- Closes a robot's front bumper from below: it keeps the bumper from lifting off the body, and ends its stroke.
- Datum: the floor under the body's centre; radii from there, angles from the nose, x to the rear, z up.
- Bumper: half ring, outer radius 150, lower edge z = 21.8. Screw bosses for 2.2 mm screws at radius 146.2, at 0, ±35 and ±70°.
- Its ends are cut along lines through x = -10.7, y = ±135 that run outward and to the rear, 32° from the y axis.
- Body: a ledge faces down at z = 22, radius 136.9 to 141.5. Below it stands a wall of radius 136.9. Round niches, 13 mm across and centred at radius 146, make room for the screw bosses and cut the ledge back to radius 139.5 there.
- Top shell: its rim, at z = 68, lies over the bumper's upper edge, at z = 67.7, from end to end.
- Stroke: 4 mm straight back from rest.
- Worst knock: 2.4 kg at 0.25 m/s, or 0.075 J.
- Nothing below z = 16, because of sills.
- 200,000 a year.

The bumper can only be hung on the body if its lower edge is open, so the part that goes under the ledge has to be separate. I make it a flat half ring in ABS, moulded, 3 mm thick, from z = 18.8 to 21.8.

Its top lies 0.2 mm under the ledge: free to slide, with hardly any lift. At the nose the inner radius is 140.9. On both sides of the middle niche that reaches 0.6 mm under the ledge at rest, which is little, and more as the bumper goes in. The same edge meets the wall after 140.9 - 136.9 = 4 mm, so it is the stop, and the knock goes into a broad arc at the nose.

The edge keeps that radius to 8° on each side and again from 19 to 31°; elsewhere it is relieved to between 141.6 and 143. The relieved lengths lie clear of the ledge at rest, so from 31° to the ends this part doesn't hold the bumper down. The top shell's rim does, with 0.3 mm of play. The underside has shallow 0.7 mm steps.

The outer edge is flush with the bumper and rounded below. The five screw heads sit in 1.5 mm recesses.

CAD program (build123d, mm):

```python
"""Bumper retainer."""

import math
from build123d import *

DRAFT = 1.0
SMALL_CLEAR = 2.5
SIDES = (-1, 1)  # left, right
STEP_R = 136.5
NOTCH_X, NOTCH_Y, NOTCH_SLANT = -2, 135, 32
BUMPER_R = 150
BUMPER_Z = 21.8
BUMP = 4
BUMPER_GAP = 8.7
RETAINER_T, RETAINER_ANGLES, RETAINER_SCREW_R = 3, (-70, -35, 0, 35, 70), 146.2


def polar(r, angle):
    return r * math.cos(math.radians(angle)), r * math.sin(math.radians(angle))


def both(half):
    """Points of the right side, and their mirror images on the left."""
    return half + [(p[0], -p[1], *p[2:]) for p in reversed(half)]


def outline(corners):
    """A sketch through corners (x, y) or (x, y, radius)."""
    area = sum(a[0] * b[1] - b[0] * a[1] for a, b in zip(corners, corners[1:] + corners[:1]))
    face = Face(Wire.make_polygon([c[:2] for c in (corners if area > 0 else corners[::-1])]))
    return rounded(face, [c for c in corners if len(c) > 2 and c[2]])


def rounded(sketch, corners):
    face = sketch.faces()[0]
    for x, y, r in corners:
        face = face.fillet_2d(r, [min(face.vertices(), key=lambda v: math.hypot(v.X - x, v.Y - y))])
    return face


def disc(at, d):
    return Face(Wire.make_circle(d / 2, Plane((at[0], at[1], 0))))


def prisms(sketches, z0, z1, draft=DRAFT, true_at=None):
    """Extrusions from z0 to z1 that narrow toward z1 by the draft; they have the sketch's size at z0 or true_at."""
    solids = []
    for face in [f for s in (sketches if isinstance(sketches, list) else [sketches]) for f in s.faces()]:
        solid = Solid.extrude(Pos(0, 0, z0) * face, (0, 0, z1 - z0))
        if draft:
            neutral = Plane((0, 0, z0 if true_at is None else true_at), z_dir=(0, 0, z1 - z0))
            solid = solid.draft([f for f in solid.faces() if abs(f.normal_at().Z) < 1e-6], neutral, draft)
        solids.append(solid)
    return solids


def ring(profile, start=0, end=360):
    """A profile of (r, z) or (r, z, radius) revolved about z."""
    return Rot(0, 0, start) * Solid.revolve(Rot(90, 0, 0) * outline(profile), end - start, Axis.Z)


def cones(places, d, z0, z1, draft=DRAFT, true_at=None):
    return prisms([disc(at, d) for at in places], z0, z1, draft, true_at)


def cut(*features):
    add([solid for feature in features for solid in feature], mode=Mode.SUBTRACT)


def holes(places, d, z0, z1, draft=0):
    cut(cones(places, d, z0, z1, draft))


def turned(profile, mode=Mode.ADD):
    revolve(Rot(90, 0, 0) * outline(profile), Axis.Z, mode=mode)


def ahead_of_notch(shift=0):
    """The plan of all that lies ahead of the slanted notches at the bumper's ends."""
    edge = [(NOTCH_X + shift + (y - NOTCH_Y) * math.tan(math.radians(NOTCH_SLANT)), y) for y in (120, 165)]
    return outline(both(edge + [(-170, 165)]))


RETAINER_SCREWS = [polar(RETAINER_SCREW_R, 180 - a) for a in RETAINER_ANGLES]

low, nose = BUMPER_Z - RETAINER_T, STEP_R + 0.4 + BUMP
with BuildPart() as retainer:
    turned([(nose, low), (BUMPER_R - 0.1, low, 1.2), (BUMPER_R, BUMPER_Z), (nose, BUMPER_Z)])
    add(prisms(ahead_of_notch(-BUMPER_GAP), BUMPER_Z + 1, low - 1), mode=Mode.INTERSECT)
    for s in SIDES:
        arc = lambda profile, a0, a1: ring(profile, 180 + min(s * a0, s * a1), 180 + max(s * a0, s * a1))
        add([arc([(130, 10), (r, 10), (r, 30), (130, 30)], a0, a1) for r, a0, a1 in ((141.6, 8, 19), (141.6, 31, 56), (143, 56, 63), (142, 63, 74), (143, 74, 92))], mode=Mode.SUBTRACT)
        add([arc([(130, 10), (155, 10), (155, low + 0.7), (130, low + 0.7)], a0, a1) for a0, a1 in ((3, 19.3), (19.7, 27.5), (75, 82.8), (83.2, 92))], mode=Mode.SUBTRACT)
    holes(RETAINER_SCREWS, 4.6, low - 1, low + 1.5, DRAFT)
    holes(RETAINER_SCREWS, SMALL_CLEAR, low, BUMPER_Z)

result = retainer.part
```
